Sixteen litres of pesticide ride in this tank on a spraying drone; one person lifts it in and out, full. Datum: rotor middle on the ground, x aft, z up.

- The lower part drops between cheeks 242 mm apart, from x −71.5 to 76; its front corners clear the lines (−74, ±69) to (−12, ±121).
- The upper part rests on cheek tops at z 306 and soft pads at (−178, ±117), z 307. A nose shell ends at x −229, or −187 at the sides.
- The outlet coupling needs a 16.5 mm hole and flat seat at (−92, 0), z 301.
- An 8 mm latch bolt enters from the right at x 45, z 266, to y 113, and must hold the tank down.
- Screw caps fit necks of 106 and 36 mm, 4 mm pitch.
- A battery, front at x 83, lifts straight up behind.
- Height limit: z 550.

Sun and rough handling; 2,000 a year.

The room dictates a T: a wide top on the frame and a column about 145 mm long that drops to z 36. Blown plastic would thin out in so deep and narrow a column. Rotational moulding gives an even 3 mm wall, and its mould suits 2,000 a year. HDPE stands pesticide and dents before it cracks; sun would turn it brittle, so the powder must contain a UV stabiliser.

All main edges are rounded to 6 mm, so the powder flows and the wall stays even. A hollow arch 30 mm wide is moulded on top as the handle; full, the tank weighs about 170 N. The opening under the arch is about 120 mm long and 50 mm high, for a gloved hand; 80 by 34 mm would be too small. The filler stands close behind, so the opening reaches forward, and the arch rises to z 506, under the limit. The grip therefore lies about 85 mm ahead of the liquid's middle, which is at x −36, and a full tank hangs about 22 degrees nose up. The other hand must press the column back, halfway up its front, with about 45 N as the foot enters between the cheeks. It must let go before it reaches the frame, where there is no room for fingers; by then the column is deep enough in for the frame to keep it upright.

The filler leans back 37 degrees for pouring, and stands at x 18 so that its cap stays clear of the rising battery. The drain is at the column's lowest point, with a 4 mm radius at its root because a stone can push on it. A small boss gives the coupling its seat. Its two halves lean with the mould's draft, 0.24 mm at the edge of a 24 mm gasket; a soft gasket 3 mm thick takes that up.

Each flank has a pocket, and the right one takes the latch. The bolt stands over the pocket's lower wall, and so holds the tank down.

The part in build123d (millimetres):

```python
"""Tank."""

import math
from functools import cache
from typing import NamedTuple
from build123d import *

DRAFT = 1.0
COUPLING_X = -92
COUPLING_HOLE = 16.5
TANK_FLOOR, LEAN = 304, 0.02  # the tank's flats lean away from its parting
LATCHES = {"tank": (45, 266, 0.5), "battery": (120, 315, 3)}  # in the right cheek: x, z and how far it is set back
LATCH_D = 8
LATCH_PLAY = 0.5
TANK_WALL, TANK_ROUND, TANK_FRONT, TANK_BACK, SEAT_FLOOR, SUMP_Z, COLUMN_CORNER = 3, 6, -226, 75, 301, 36, 58
TANK_NOSE = [((TANK_FRONT, 0, 0), (-1, LEAN, 0)), ((-184, 149, 0), (-22, 21, 0)), ((0, 152, 0), (0, 1, 0)), ((-94, 152, 0), (2, 3, 0)), ((-56, 0, 0), (1, LEAN, 0)),
             ((0, 152, 389), (0, 3, 8)), ((-184, 150, 376), (-12, 42, 90)), ((0, 0, 414), (0, LEAN, 1)), ((0, 152, 338), (0, 7, -4)), ((TANK_FRONT, 0, 332), (-3, 3 * LEAN, -2)),
             ((-184, 149, 334), (-22, 21, -20)), ((0, 0, TANK_FLOOR), (0, LEAN, -1))]
TANK_WAIST = [((-130, 0, 0), (-1, LEAN, 0)), ((0, 147, 0), (0, 1, 0)), ((42, 147, 0), (1, 1, 0)), ((TANK_BACK + 1, 0, 0), (1, LEAN, 0)), ((0, 147, 392), (0, 1, 3)), ((0, 0, 412), (0, LEAN, 1)),
              ((20, 147, 388), (5, 3, 8)), ((TANK_BACK, 0, 377), (5, 8 * LEAN, 7)), TANK_NOSE[-1]]
TANK_RIDGE = [((TANK_FRONT + 1, 0, 0), (-1, LEAN, 0)), ((0, 90, 405), (0, 6, 5)), ((0, 0, 427), (0, 1, 10)), ((9, 0, 425), (5, 1, 7)), ((0, 0, 360), (0, LEAN, -1)), ((0, 96, 0), (0, 1, 0)), ((56, 0, 0), (1, LEAN, 0))]
TANK_BROW = [((TANK_FRONT + 2, 0, 0), (-1, LEAN, 0)), ((0, 74, 417), (0, 3, 1)), ((0, 0, 438), (0, 1, 4)), ((TANK_FRONT, 0, 426), (-4, 1.5, 9)), ((-146, 0, 438), (3, 2, 9)), ((0, 0, 380), (0, LEAN, -1)), ((-80, 0, 0), (1, LEAN, 0))]
TANK_COLUMN = [((-71, 0, 0), (-1, LEAN, 0)), ((-12, 117, 0), (-5, 6, 0)), ((0, 117, 0), (0, 1, 0)), ((COLUMN_CORNER, 117, 0), (1, 1, 0)), ((TANK_BACK - 1, 0, 0), (1, LEAN, 0)), ((0, 0, 345), (0, LEAN, 1)),
               ((0, 117, 45), (0, 1, -5)), ((-71, 0, 41), (-1, 5 * LEAN, -5)), ((TANK_BACK, 0, 41), (1, 5 * LEAN, -5)), ((0, 0, SUMP_Z), (0, LEAN, -1))]
TANK_HAUNCH = [((-71, 0, 301), (-1, LEAN, -1)), ((-12, 117, 302.5), (-5, 6, -8)), ((0, 117, 302.8), (0, 1, -1)), ((COLUMN_CORNER, 117, 303), (5, 5, -7)), ((TANK_BACK - 2, 0, 0), (1, LEAN, 0)), ((-90, 0, 0), (-1, LEAN, 0)),
               ((0, 132, 0), (0, 1, 0)), ((50, 133, 0), (1, 1, 0)), ((0, 0, 335), (0, LEAN, 1)), ((0, 0, 280), (0, LEAN, -1))]
TANK_RIB = [((0, 120, 0), (0, 1, 0)), ((-2, 120, 0), (-1, 1, 0)), ((32, 120, 0), (1, 1, 0)), ((0, 120, 74), (0, 1, -1)), ((0, 0, 330), (0, LEAN, 1)), ((0, 0, 64), (0, LEAN, -1)), ((-12, 0, 0), (-1, LEAN, 0)), ((44, 0, 0), (1, LEAN, 0))]
TANK_BOSS = [((COUPLING_X - 23, 0, 0), (-1, LEAN, 0)), ((0, 23, 0), (0, 1, 0)), ((0, 0, SEAT_FLOOR), (0, LEAN, -1)), ((-50, 0, 0), (1, LEAN, 0)), ((0, 0, 330), (0, LEAN, 1))]  # the coupling's seat
TANK_POCKET, TANK_CREASE_Z = (14, 17, 111.5), 258  # for the latch: wide, high and the y of its floor; and the crease across each rib
HANDLE = [(-219, 415), (-204, 506, 30), (-48, 506, 12), (-13, 442), (-23, 410), (-81, 410), (-59, 488, 9), (-184, 488, 16), (-191, 437, 14), (-169, 412), (-190, 402)]  # a gloved hand needs the 120 x 50 under it
HANDLE_WIDE = 30
FILLER_AT, FILLER_TILT, FILLER_BOSS, FILLER_NECK, FILLER_MOUTH, FILLER_HIGH = (18, 0, 439), 37, 122, 106, 90, 24
DRAIN_NECK = 36
DRAIN_Z = 20
DRAIN_ROOT = 4  # the sump's floor flexes round this radius when the cap lands on a clod
CAP_PITCH = 4
CAP_TURNS = 1.6
THREAD_DEEP = 2
THREAD_FLANK = 15
THREAD_Z = -13.3
THREAD_CREST = 0.9
STRAINER_FLANGE = 1
FILLER_GASKET = (3, 2.1)
DRAIN_GASKET = (2, 1.6)


class Bore(NamedTuple):
    """A drilled hole: its mouth, direction, drill and depth; what is tapped, reamed or countersunk."""
    at: tuple
    along: tuple
    d: float
    depth: float
    tap: float = 0
    tap_depth: float = 0
    pitch: float = 0
    ream: float = 0
    countersink: float = 0


UP = (0, 0, 1)
ASTERN = (1, 0, 0)
SIDES = (-1, 1)


def tan(degrees):
    return math.tan(math.radians(degrees))


def peg(at, along, d, length, draft=0.0):
    """A cylinder from at, which narrows by its draft."""
    plane = Plane(Vector(at), z_dir=Vector(along))
    return Solid.make_cone(d / 2, d / 2 - length * tan(draft), length, plane) if draft else Solid.make_cylinder(d / 2, length, plane)


def block(x0, x1, y0, y1, z0, z1):
    return Solid.make_box(abs(x1 - x0), abs(y1 - y0), abs(z1 - z0), Plane((min(x0, x1), min(y0, y1), min(z0, z1))))


def drill(bores):
    """Cuts these holes out of the piece that is being built."""
    for b in bores:
        at, along, d = Vector(b.at), Vector(b.along).normalized(), b.ream or b.d
        side = [(0, 0), (b.countersink / 2, 0), (d / 2, (b.countersink - d) / 2)] if b.countersink else [(0, 0), (b.tap / 2, 0), (b.tap / 2, b.tap_depth), (d / 2, b.tap_depth)] if b.tap else [(0, 0), (d / 2, 0)]
        add(Plane(at, z_dir=along) * spun(side + [(d / 2, b.depth), (0, b.depth + 0.3 * b.d)]), mode=Mode.SUBTRACT)


def outline(points, inset=0.0, plane=Plane.XY):
    """The face within corners (x, y) or (x, y, radius), moved inward by inset."""
    flat = [Vector(p[0], p[1]) for p in points]
    sense = math.copysign(1, sum(a.cross(b).Z for a, b in zip(flat, flat[1:] + flat[:1])))
    corners = []
    for k, p in enumerate(flat):
        into, out = (p - flat[k - 1]).normalized(), (flat[(k + 1) % len(flat)] - p).normalized()
        inward = Vector(-(into + out).Y, (into + out).X) * (sense / (1 + into.dot(out)))
        corner, turn = p + inward * inset, math.atan2(into.cross(out).Z, into.dot(out))
        if len(points[k]) < 3:
            corners.append([corner])
            continue
        r = max(points[k][2] - inset * math.copysign(1, turn * sense), 0.3)
        reach = r * math.tan(abs(turn) / 2)
        corners.append([corner - into * reach, corner + (out - into).normalized() * r * (1 / math.cos(turn / 2) - 1), corner + out * reach])
    edges = []
    for here, ahead in zip(corners, corners[1:] + corners[:1]):
        edges += [Edge.make_three_point_arc(*here)] if len(here) > 1 else []
        edges += [Edge.make_line(here[-1], ahead[0])] if (here[-1] - ahead[0]).length > 1e-6 else []
    return plane * Face(Wire(edges))


def tapered(points, plane, height, draft=DRAFT, inset=0.0):
    """An extrusion of that outline from the plane, which narrows by its draft."""
    ends = [outline(points, inset + abs(h) * tan(draft), plane.offset(h)) for h in (0, height)]
    return Solid.make_loft([f.outer_wire() for f in ends], ruled=True) if draft else Solid.extrude(ends[0], plane.z_dir * height)


def oblong(x0, x1, y0, y1, r=0):
    return [(x, y, r) if r else (x, y) for x, y in ((x0, y0), (x1, y0), (x1, y1), (x0, y1))]


def spun(side):
    """The solid that the outline (r, z) sweeps round the z axis."""
    return Solid.revolve(outline(side, plane=Plane.XZ), 360, Axis.Z)


def faceted(facets, inset, radius=TANK_ROUND):
    """A body bounded by facets and their mirror images, with all edges rounded."""
    core = block(-600, 600, -600, 600, -100, 900)
    for (x, y, z), (a, b, c) in facets:
        for side in SIDES:
            way = Vector(a, b * side, c).normalized()
            core = core.split(Plane(Vector(x, y * side, z) - way * radius, z_dir=way), Keep.BOTTOM)
    return core.offset_3d([], radius - inset, kind=Kind.ARC)


FILLER = Location(FILLER_AT, (0, FILLER_TILT, 0))
DRAIN_SEAT = DRAIN_Z - DRAIN_GASKET[1] - STRAINER_FLANGE
THREAD_TURN = 18  # the ridge begins clear of the tank's parting
CAP_SEAT, DRAIN_CAP_SEAT = FILLER * Pos(0, 0, FILLER_HIGH + FILLER_GASKET[1]), Location((0, 0, DRAIN_SEAT), (180, 0, 0))


def thread_helix(r, flat, deep, z, turns):
    """In a cap's frame: a ridge with its flat at radius r, which begins at z on the +x side."""
    section = [(r - down, z + side * (flat / 2 + down * tan(THREAD_FLANK))) for down, side in ((0, -1), (0, 1), (deep, 1), (deep, -1))]
    return Solid.sweep(outline(section, plane=Plane.XZ), Wire([Edge.make_helix(CAP_PITCH, CAP_PITCH * turns, r, (0, 0, z))]), is_frenet=True)


def neck_thread(neck):
    return Rot(0, 0, THREAD_TURN) * thread_helix(neck / 2 + THREAD_DEEP, THREAD_CREST, THREAD_DEEP + 0.45, THREAD_Z, CAP_TURNS)


def latch_pocket(side, inset):
    """The latch's bolt stands over its lower wall."""
    (x, z, _), (wide, high, floor) = LATCHES["tank"], TANK_POCKET
    low = z - LATCH_D / 2 - LATCH_PLAY
    pocket = tapered(oblong(x - wide / 2, x + wide / 2, low, low + high, 3), Plane.XZ.offset(-side * (floor - inset)), -side * 14, -2, -inset)
    return pocket.fillet(1 + inset, pocket.edges().group_by(Axis.Y)[0 if side > 0 else -1])


@cache
def tank_body(inset):
    """The tank's outside, or with its wall as inset the room for the liquid."""
    boss, neck, drain = FILLER_BOSS / 2 - inset, FILLER_NECK / 2 - inset, DRAIN_NECK / 2 - inset
    with BuildPart() as handle:
        extrude(outline(HANDLE, inset, Plane.XZ), HANDLE_WIDE / 2 - inset, both=True)
        fillet([e for e in handle.edges() if abs(e.center().Y) > 1], 7 - inset)
    with BuildPart() as body:
        for facets in (TANK_WAIST, TANK_NOSE, TANK_RIDGE, TANK_BROW, TANK_COLUMN, TANK_HAUNCH, TANK_RIB, TANK_BOSS):
            add(faceted(facets, inset))
        add(FILLER * spun([(0, -85 + inset), (boss, -85 + inset), (boss, -inset, 4 - inset), (neck, -inset, 1 + inset), (neck, FILLER_HIGH - inset, 3.5 - inset * 2 / 3), (0, FILLER_HIGH - inset)]))
        fillet(body.edges(Select.NEW), 3 + inset)
        add(handle.part)
        fillet(body.edges(Select.NEW), 1.5 + inset)
        add(peg((0, 0, DRAIN_Z - inset), UP, 2 * drain, SUMP_Z))
        fillet(body.edges(Select.NEW), DRAIN_ROOT + inset)
        for side in SIDES:
            add([latch_pocket(side, inset), peg((-12, side * 124.5, TANK_CREASE_Z), ASTERN, 12 + 2 * inset, 47.5)], mode=Mode.SUBTRACT)
    return body.part


@cache
def tank_outside():
    with BuildPart() as outside:
        add(tank_body(0))
        add(CAP_SEAT * neck_thread(FILLER_NECK))
        add(DRAIN_CAP_SEAT * neck_thread(DRAIN_NECK))
    return outside.part


def tank_bores():
    return [Bore((COUPLING_X, 0, SEAT_FLOOR - 1), UP, COUPLING_HOLE, TANK_WALL + 4)]


@cache
def make_tank():
    with BuildPart() as tank:
        add(tank_outside())
        add(tank_body(TANK_WALL), mode=Mode.SUBTRACT)
        add(FILLER * peg((0, 0, FILLER_HIGH - 5), UP, FILLER_MOUTH, 10), mode=Mode.SUBTRACT)
        drill(tank_bores())
    return tank.part


result = make_tank()
```
